- Body of a robot's left hand: it carries four driven fingers, a fixed thumb and their servo. Guests see it close up.
- Datum: wrist centre; z up the arm, the palm looks to -x.
- Forearm: 16 mm tube ending at z = 2; M3 screws along x at z = 14.
- Fingers: on a turning 3 mm steel shaft along y at z = -84; middles at y = ±9.5 and ±27, each 14 wide with a 6.4 slot. Each has a link on a fixed 2 mm pin at x = -3.9, z = -80.1.
- Servo: case 22.8 x 12.2, ears 32.3 x 2.5, output axis along y at z = -56; cable from the tube. It pushes and pulls the shaft's crank with up to 87 N (0.37 N m on a lever of 4.24 mm, at either end of the swing) and must be replaceable.
- Thumb: 8 mm peg at (-7, -37.5, -24), pointing along (-0.35, -0.8, -0.45).
- Load: 0.2 kg held; pulls of up to 55 N.
- 60 a year.

Servo nest, cable way, finger lugs and a slanted thumb socket meet in one small body. No simple mould would release that, so it is sintered in PA12, then sealed, sanded and sprayed with mirror lacquer.

The outside grows from a 30 mm round wrist to 72 mm across the knuckles and is 24 to 31 mm thick. The wrist is a sleeve over the tube, with two flats where the screws enter.

Each finger's slot takes a lug 4 mm wide, so the shaft is held at four places. If one lug took the whole 87 N, it would bear 87 / (3 x 4) = 7 MPa. The shaft's holes have 0.15 mm of play a side, which powder printing needs for free turning. The link pins' holes are drilled to 2.1 mm, and the pins glued in.

The palm side is open from z = -33 to -71 for a separate lid on two small screws, so the servo lifts out. A 10 mm cable way runs from the tube to its nest.

The part in CadQuery (millimetres):

```python
"""Left palm."""

import math
import cadquery as cq

TUBE_D = 16
WRIST_D = 30
WRIST_L = 24
WRIST_SCREW_Z = 14
PALM_ROWS = ((0, 31, 33, 15), (-12, 31, 38, 13), (-34, 29, 70, 10), (-74, 24, 72, 7))  # z, thick, wide, corner
KNUCKLE_Z = -84
FINGER_YS = (-27, -9.5, 9.5, 27)
FINGER_R = 8
LUG_Y0 = -2.9
LUG_Y1 = 1.1
LINK_T = 1.5
PEG_R = 5.5
PEG_D = 2
PEG_LEAD = 45
PRINT_PLAY = 0.15
KNUCKLE_D = 3
CRANK_Y = 0.7
GRIP_Z = -56
PALM_LID_X, PALM_LID_SCREWS = -6.2, ((-18, -46), (-18, -62))
THUMB_AT = (-7, 37.5, -24)
THUMB_WAY = (-0.35, 0.8, -0.45)
CLEAR = {2: 2.4, 2.5: 2.9, 3: 3.4, 4: 4.5, 5: 5.5, 6: 6.6}  # clearance holes
PILOT = {2.2: 1.7, 2.9: 2.3, 3.5: 2.8}  # for tapping screws
SIDES = (1, -1)  # left, right


def limb_section(z, wide, deep, corner):
    section = cq.Sketch().rect(wide, deep).vertices().fillet(corner)
    return section.moved(cq.Location(cq.Vector(0, 0, z)))


def peg(side, lead=PEG_LEAD):
    """Where a link's eye lies, seen from its joint with the finger straight: side 1 on the back of the hand."""
    return side * PEG_R * math.cos(math.radians(lead)), PEG_R * math.sin(math.radians(lead))


def thumb_place(side):
    return cq.Plane(
        origin=(THUMB_AT[0], side * THUMB_AT[1], THUMB_AT[2]),
        normal=(THUMB_WAY[0], side * THUMB_WAY[1], THUMB_WAY[2]),
    )


LID_Z0, LID_Z1 = -71, -33
PEG_SEAT = PEG_D + 0.1  # drilled out after printing
HORN_Y = CRANK_Y + LINK_T + 1  # middle of the horn's arm, next to the push link
GRIP_SERVO = cq.Plane(origin=(0, HORN_Y + 13.1, GRIP_Z), xDir=(0, 0, -1), normal=(0, -1, 0))  # under its ears
thumb_side = -1

piece = cq.Workplane("XY").placeSketch(*[limb_section(*row) for row in PALM_ROWS]).loft(ruled=True)

wrist = cq.Workplane("XY").circle(WRIST_D / 2).extrude(WRIST_L).faces(">Z").edges().chamfer(1)
wrist = wrist.cut(
    cq.Workplane("XY", origin=(0, 0, WRIST_SCREW_Z + 5))
    .pushPoints([(side * (WRIST_D / 2 + 1), 0) for side in SIDES])
    .box(4, WRIST_D, WRIST_L)
)
piece = piece.union(wrist)

# ball of the thumb
thumb = cq.Workplane(thumb_place(thumb_side))
piece = piece.union(thumb.circle(10).extrude(-24))
piece = piece.cut(cq.Workplane(thumb_place(thumb_side)).circle(4.1).extrude(-7))

# a lug for each finger
lug_r = FINGER_R - 0.3
lug_top = PALM_ROWS[-1][0] + 3
for y in FINGER_YS:
    piece = piece.union(
        cq.Workplane("XZ", origin=(0, y + LUG_Y1, 0))
        .moveTo(lug_r, KNUCKLE_Z)
        .lineTo(lug_r, lug_top)
        .lineTo(-lug_r, lug_top)
        .lineTo(-lug_r, KNUCKLE_Z)
        .threePointArc((0, KNUCKLE_Z - lug_r), (lug_r, KNUCKLE_Z))
        .close()
        .extrude(LUG_Y1 - LUG_Y0)
    )
piece = piece.cut(
    cq.Workplane("XZ").center(0, KNUCKLE_Z).circle(KNUCKLE_D / 2 + PRINT_PLAY).extrude(50, both=True)
)
peg_x, peg_z = peg(-1)
piece = piece.cut(
    cq.Workplane("XZ").center(peg_x, KNUCKLE_Z + peg_z).circle(PEG_SEAT / 2).extrude(50, both=True)
)

# seat of the lid
piece = piece.cut(
    cq.Workplane("XY", origin=(PALM_LID_X - 10, 0, (LID_Z0 + LID_Z1) / 2)).box(20, 100, LID_Z1 - LID_Z0)
)

# nest of the finger servo and its ears
piece = piece.cut(cq.Workplane(GRIP_SERVO).workplane(offset=-2.5).center(-5.3, 0).box(23.2, 12.4, 27.2))
piece = piece.cut(cq.Workplane(GRIP_SERVO).workplane(offset=1.25).center(-5.3, 0).box(32.7, 12.4, 2.9))

# room for horn and link
piece = piece.cut(cq.Workplane("XY", origin=(-5, HORN_Y, GRIP_Z - 8)).box(29, 6, 34))

piece = piece.cut(cq.Workplane("XY", origin=(0, 0, WRIST_L)).circle(TUBE_D / 2 + 0.1).extrude(-(WRIST_L - 2)))
# cable way
piece = piece.cut(cq.Workplane("XY", origin=(0, 0, WRIST_L)).circle(5).extrude(-(WRIST_L - GRIP_Z - 8)))
piece = piece.cut(cq.Workplane("XY", origin=(-1.2, 4, GRIP_Z + 11)).box(10, 14, 18))

piece = piece.cut(
    cq.Workplane("YZ").center(0, WRIST_SCREW_Z).circle(CLEAR[3] / 2).extrude(WRIST_D, both=True)
)
piece = piece.cut(
    cq.Workplane("YZ", origin=(PALM_LID_X, 0, 0))
    .pushPoints(PALM_LID_SCREWS)
    .circle(PILOT[2.2] / 2)
    .extrude(8)
)

result = piece
```
